Design the main frame member of a 41 kg wheeled pressure washer; 3,000 are needed a year. It guards the motor's front end, stands on two rubber feet near x = 308 and holds a removable handle. Measure from the floor below the axle, on the centre plane, with x towards the handle.

The deck's side walls have inner faces at y = ±171 and M8 bolts at x = -108, z = 121. Two deck lugs, tilted 13°, take M8 bolts at x = 412, y = ±161, z = 131. The handle is a rigid U of 35 mm tube. Its legs splay 13° and lean back 7°, and an M8 hand-tightened bolt crosses each leg's axis at x = 433, y = ±202, z = 299. The tyres' inner faces are at y = ±181, and the motor ends at x = -90. The axle, 15.9 mm thick, runs straight across from wheel to wheel with its centre at z = 128. The user lifts with 150 N at x = 741. It lives outdoors.

One continuous tube can guard the front, run between the tyres and rise to the handle. I use mild steel, 35 × 2 mm, bent on a mandrel with six bends of one 80 mm radius, then powder-coated.

The splayed legs can't slide into sockets. So each upright is cut away on its inboard side, 5.5 mm from its axis, from 138 mm above the heel. The handle leg beds on the two inner edges, 29 mm apart, which also stop it swinging. At the start of the cut, 150 N acts 326 mm away: 24 N·m per upright on about 1,140 mm³, or 21 MPa.

A square 8.8 mm hole in the outboard wall keeps a carriage bolt from turning. At the four deck bolts, the wall on the deck's side has a 12.2 mm hole for a spacer sleeve, so the bolt doesn't flatten the tube. The feet take tapping screws in 5 mm holes. Another 5 mm hole behind each foot drains water that enters the open uprights.

CAD program (CadQuery, mm):

```python
"""Bumper."""

from math import cos, radians, sin, tan
import cadquery as cq

SHEET = 2
BASE_PLAN = [(-136, 173), (170, 173), (393, 158)]  # x, half width
TUBE_D, TUBE_WALL, TUBE_R = 35, 2, 80
RUNNER_Y = BASE_PLAN[0][1] - SHEET - TUBE_D / 2
BUMPER_TOP, BUMPER_KNEE, BUMPER_HEEL = (-266, 332), (-160, 131), (399, 19)  # x, z of the bend corners
LEAN, SPLAY = 7, 13
UPRIGHT_L, CRADLE_FROM, CRADLE_CUT, CRADLE_R = 318, 138, 5.5, 8  # along the upright from the heel; the cut lies inboard of the axis
REAR_BOLT_AT = 112
KNOB_AT = 286
FRONT_BOLT_X = -108
FOOT_X = 308
M8_HOLE = 9
NECK = 8.8
TAPPING_HOLE = 5
SLEEVE_HOLE = 12.2
DRAIN_X = 334

HEEL = cq.Vector(BUMPER_HEEL[0], RUNNER_Y, BUMPER_HEEL[1])
UP = cq.Vector(tan(radians(LEAN)), tan(radians(SPLAY)), 1).normalized()
OUT = cq.Vector(0, cos(radians(SPLAY)), -sin(radians(SPLAY)))


def bent(points, radius, d, wall):
    """Tube along a polyline with round bends."""
    edges, last = [], points[0]
    for before, corner, after in zip(points, points[1:], points[2:]):
        u, v = (before - corner).normalized(), (after - corner).normalized()
        half = u.getAngle(v) / 2
        start = corner + u * (radius / tan(half))
        middle = corner + (u + v).normalized() * (radius / sin(half) - radius)
        end = corner + v * (radius / tan(half))
        edges += [cq.Edge.makeLine(last, start), cq.Edge.makeThreePointArc(start, middle, end)]
        last = end
    edges.append(cq.Edge.makeLine(last, points[-1]))
    section = cq.Plane(origin=points[0], normal=points[1] - points[0])
    return cq.Workplane(section).circle(d / 2).circle(d / 2 - wall).sweep(cq.Wire.assembleEdges(edges))


def upright(along):
    """On an upright's axis: x runs up the tube and z points outboard."""
    return cq.Plane(origin=HEEL + UP * along, xDir=UP, normal=OUT)


def runner(x):
    """On a runner's axis: z points to the floor."""
    (x0, z0), (x1, z1) = BUMPER_KNEE, BUMPER_HEEL
    return cq.Plane(
        origin=(x, RUNNER_Y, z0 + (z1 - z0) * (x - x0) / (x1 - x0)),
        xDir=(x1 - x0, 0, z1 - z0),
        normal=(z1 - z0, 0, x0 - x1),
    )


def tube_hole(plane, d, depth):
    """A round hole into the tube from the side that the plane faces."""
    return cq.Workplane(plane).workplane(offset=TUBE_D / 2 + 1).circle(d / 2).extrude(-(depth + 2))


BUMPER_HALF = [upright(UPRIGHT_L).origin, *(cq.Vector(x, RUNNER_Y, z) for x, z in (BUMPER_HEEL, BUMPER_KNEE, BUMPER_TOP))]
BUMPER_PATH = [*BUMPER_HALF, *(cq.Vector(p.x, -p.y, p.z) for p in BUMPER_HALF[::-1])]
BUMPER_SLEEVES = [
    cq.Plane(origin=runner(FRONT_BOLT_X).origin, xDir=(1, 0, 0), normal=(0, 1, 0)),
    cq.Plane(origin=upright(REAR_BOLT_AT).origin, xDir=UP, normal=OUT * -1),
]
BUMPER_HOLES = [
    *((plane, d, depth) for plane in BUMPER_SLEEVES for d, depth in ((M8_HOLE, TUBE_D), (SLEEVE_HOLE, 5))),
    *((runner(x), TAPPING_HOLE, 7) for x in (FOOT_X, DRAIN_X)),  # the foot's screw; a drain at the lowest point
]

# On an upright's axis: x runs up the tube, y inboard and z aft
cradle_length, cradle_width = UPRIGHT_L + 20 - CRADLE_FROM, 40 - CRADLE_CUT
cradle = (
    cq.Workplane(cq.Plane(origin=HEEL, xDir=UP, normal=OUT.cross(UP)))
    .center(CRADLE_FROM + cradle_length / 2, CRADLE_CUT + cradle_width / 2)
    .placeSketch(cq.Sketch().rect(cradle_length, cradle_width).vertices().fillet(CRADLE_R))
    .extrude(TUBE_D / 2 + 1, both=True)
)
knob_neck = cq.Workplane(upright(KNOB_AT)).workplane(offset=12).rect(NECK, NECK).extrude(8)

tube = bent(BUMPER_PATH, TUBE_R, TUBE_D, TUBE_WALL)
for cutter in [*(tube_hole(*hole) for hole in BUMPER_HOLES), cradle, knob_neck]:
    tube = tube.cut(cutter).cut(cutter.mirror("XZ"))

result = tube
```
